Mains and data enter a mobile medical machine at the rear through one panel. It closes the space between two upright plates whose outer faces are 253 mm apart and whose sloping edges carry M4 threads 121.8 mm either side of the centre and 28 mm above and below it. An iron cross-wall lies 60 mm below the centre. The cover behind leaves a window 75 mm to each side. The panel holds an IEC C14 inlet (body 47.1 x 27.1 mm, flange 51.5 mm long, M3 screws 40 mm apart across it), an M16 cable gland and the M4 protective earth stud. Plugs are pulled daily. 150 a year.

A flat plate does this job, so the part is one laser-cut blank with no folds. Stainless 304, 1.9 mm thick, gives the earth stud bare metal that will not rust or need masking from paint.

The blank is 255 x 98 mm and covers the edges of both uprights. It reaches 40 mm above the centre but 58 mm below it. That lower skirt comes within about 2 mm of the cross-wall and closes the gap there.

The inlet sits 45 mm to one side, so its flange ends at 71 mm, inside the window. The gland's 16.3 mm hole is 42 mm to the other side. The earth stud goes between them, 20 mm above the centre, where its ring terminals have room and the lead from the inlet stays short.

The inlet's opening is 47.5 x 27.5 mm, 0.2 mm clear all round. Its two M3 screws take the pull of the plug.

The part in build123d (millimetres):

```python
"""Connector panel."""

from build123d import *

SIDES = (-1, 1)                         # near, far
SHEET = 1.9
PLATE = 9.53
CLEAR = {3: 3.4, 4: 4.5, 5: 5.5, 6: 6.6, 8: 9}
SPINE_IN = 117
SPINE_OUT, SPINE_MID = SPINE_IN + PLATE, SPINE_IN + PLATE / 2
PANEL_H, PANEL_SCREWS, PANEL_SKIRT = 84, 28, 18  # its skirt reaches down to the transom
INLET_X, INLET_CUT, INLET_SCREWS, GLAND_AT, EARTH_AT = 45, (47.5, 27.5), 40, (-42, 0), (-4, 20)  # IEC 60320 C14 with switch and fuse


def grid(width, height):
    return [(x * width / 2, y * height / 2) for x in SIDES for y in SIDES]


with BuildPart() as panel:
    with BuildSketch():
        with Locations((0, -PANEL_SKIRT / 2)):
            RectangleRounded(2 * SPINE_OUT + 2, PANEL_H - 4 + PANEL_SKIRT, 4)
        with Locations(*grid(2 * SPINE_MID, 2 * PANEL_SCREWS), EARTH_AT):
            Circle(CLEAR[4] / 2, mode=Mode.SUBTRACT)
        with Locations((INLET_X, 0)):
            RectangleRounded(*INLET_CUT, 2, mode=Mode.SUBTRACT)
            with Locations(*[(0, side * INLET_SCREWS / 2) for side in SIDES]):
                Circle(CLEAR[3] / 2, mode=Mode.SUBTRACT)
        with Locations(GLAND_AT):
            Circle(8.15, mode=Mode.SUBTRACT)
    extrude(amount=SHEET)

result = panel.part
```
